On a drone's tray two battery packs lie end to end, and something has to keep them apart in the middle. Please design that piece; we need 100 a year.

Take the tray's centre as datum. The tray is 2.5 mm aluminium, solid for 20 mm to the front and rear, and may be drilled there. Each pack is 76 mm wide and weighs 1.95 kg. It lies on a 1 mm foam pad, and its edges are rounded to 4 mm. Above the gap hang two spring stacks, 14 mm in diameter, that the packs should not stand under. The gap may be 15 to 18 mm.

Straps hold the packs down. In a 1.5 g manoeuvre a pack pushes on your piece with about 30 N. Its casing must not be scratched.

A plain block does it, printed in PETG, which is softer than the aluminium around it and kind to the packs' casings. At a hundred a year it needs no tool.

The length between the packs is 16 mm, so a 14 mm spring stack has 1 mm to spare on each side. Height follows from the packs' rounded edges: the flat part of an end starts 1 + 4 = 5 mm above the tray. I make the block 9 mm high, which gives 4 mm of flat contact. With 48 mm of width, 30 N presses with less than 0.2 MPa. Any lower than 5 mm and a pack could ride up on its own rounding.

Two 3.4 mm holes, 34 mm apart, take M3 screws through the tray, so the block can't turn. The upright corners are rounded to 2 mm.

The model, in CadQuery:

```python
"""Pack stop."""

import cadquery as cq

CLEAR = {1.6: 1.8, 3: 3.4, 4: 4.5, 5: 5.5}  # clearance holes
PACK_STOP, PACK_STOP_SCREW = (48, 16, 9), 17  # the packs butt on it; the two spring stacks hang over the gap


def pad(size):
    return (
        cq.Workplane("XY")
        .box(*size, centered=(True, True, False))
        .edges("|Z")
        .fillet(2)
    )


result = (
    pad(PACK_STOP)
    .faces(">Z")
    .workplane(origin=(0, 0, 0))
    .pushPoints([(-PACK_STOP_SCREW, 0), (PACK_STOP_SCREW, 0)])
    .hole(CLEAR[3])
)
```
